The underside of a welded box boom between its root and the pad that carries a robot arm needs closing. This piece does it and acts as the boom's lower chord.

- Its upper face runs from the top edge of the root plate to the top edge of the pad plate, 1,733 mm ahead and 45.5 mm higher. Both plates end in vertical faces.
- The boom's side plates stand on it, 470 mm over their outsides. Sides and top are 10 mm plate.
- The sides are welded to it from outside.
- Bending moment at the root: 10 kN m, with the boom 451 mm deep there.
- One for each boom, 100 a year.

A plain rectangle is enough: 490 x 1,733.3 x 10 mm, laser-cut from the same S235 plate as the boom's sides and top.

The width leaves a lip of 10 mm outside each side plate, which is the ledge for the outer fillet weld.

The length needs care. The slope is 1.5°, and the sloping distance is 1,733.6 mm. At that angle the lower front corner of a 10 mm plate leans forward by 0.26 mm and would strike the pad, so the plate is 0.27 mm shorter.

The chord force is about 10 kN m/0.46 m = 22 kN. On 4,900 mm² that is 4 to 5 MPa, so the thickness serves the boom's stiffness and not its strength.

The model, in CadQuery:

```python
"""Boom floor."""

import math
import cadquery as cq

GROUND = 0.5
JOINT_FLANGE_T = 30 - GROUND
COLUMN_TOP = 2590
BOOM_W, BOOM_T, BOOM_LIP = 470, 10, 10
BOOM_Z = COLUMN_TOP + 2 * JOINT_FLANGE_T
ROOT_Y = (-202, 545)
PAD_Y = -1935
J1_Z = 2665
PAD_T = 30 - GROUND


def boom_slope():
    """The underside's length and its angle."""
    run, rise = ROOT_Y[0] - PAD_Y, J1_Z + PAD_T - BOOM_Z
    return math.hypot(run, rise), math.degrees(math.atan2(rise, run))


length = boom_slope()[0] - 0.27

floor = (
    cq.Workplane("XY")
    .box(BOOM_W + 2 * BOOM_LIP, length, BOOM_T, centered=(True, False, False))
    .translate((0, -length, -BOOM_T))
)

result = floor
```
